- Guides the 2.97 mm hardened shaft of a cooling fan: 2,000 rpm, five years without a stop, quiet, never re-oiled.
- Load: rotor weight of 0.7 N, across the shaft.
- Datum: fan axis at the outlet face. Space along the axis: z = 5.5 to 16.5.
- Housing: brass tube, bore 7 mm, closed below. The bearing is pressed in last but for an oil felt of 1 mm on its upper end and an oil ring of 0.5 mm that closes the tube's mouth over the felt, at z = 18, and nothing else may hold it.
- As it goes in, air shut in below must get out. In use, oil caught by the felt must find its way back down.
- Shaft play after pressing: 0.01 to 0.05 mm.
- 40,000 a year.

A bearing that is never re-oiled has to carry its own supply. Sintered bronze does: its pores are filled with oil under vacuum. Pressing, sintering and sizing also give an accurate bore without cutting, which would smear the pores shut.

The bearing uses all 11 mm of the space. The pressure is 0.7 / (3 × 11) = 0.02 MPa at a sliding speed of 0.31 m/s, a light duty.

The outside is 7.03 mm for a press fit in the 7 mm tube. This closes the 3 mm bore by a few microns and leaves about 0.02 mm of play. The wall of 2 mm is thick enough to press evenly.

Three half-round grooves of 0.4 mm radius run down the outside. They let air out during pressing and oil back afterwards. The chamfers at both ends finish in a small flat, so the press punch has no knife edge.

The model, in CadQuery:

```python
"""Sleeve bearing. stock: what sizing takes off each diameter. Each chamfer ends in a flat, for the punch's edge."""

import cadquery as cq

bore_d = 3
tube_top = 18
bearing_d, bearing_tight, vents, vent_r = 7, 0.03, 3, 0.4  # H7/r7 in the tube, which closes the bore a little; the vents let air out and oil back
ledge_z = 5
film_t = 0.5
lead_in = 0.3
felt_t = 1
oil_ring_t = 0.5
bearing_low, bearing_top = ledge_z + film_t, tube_top - oil_ring_t - felt_t


def turned(*corners):
    """Revolves an outline of (r, z) about z."""
    return cq.Workplane("XZ").polyline(corners).close().revolve(360, (0, 0), (0, 1))


stock = 0

r, bore, low, top = (bearing_d + bearing_tight + stock) / 2, (bore_d - stock) / 2, bearing_low, bearing_top
land, edge = r - lead_in / 2, r - 1.5 * lead_in
blank = turned((bore, low), (edge, low), (land, low + lead_in), (r, low + lead_in), (r, top - lead_in), (land, top - lead_in), (edge, top), (bore, top))
vent_pins = cq.Workplane("XY").polarArray(bearing_d / 2, 0, 360, vents).circle(vent_r).extrude(top)

result = blank.cut(vent_pins)
```
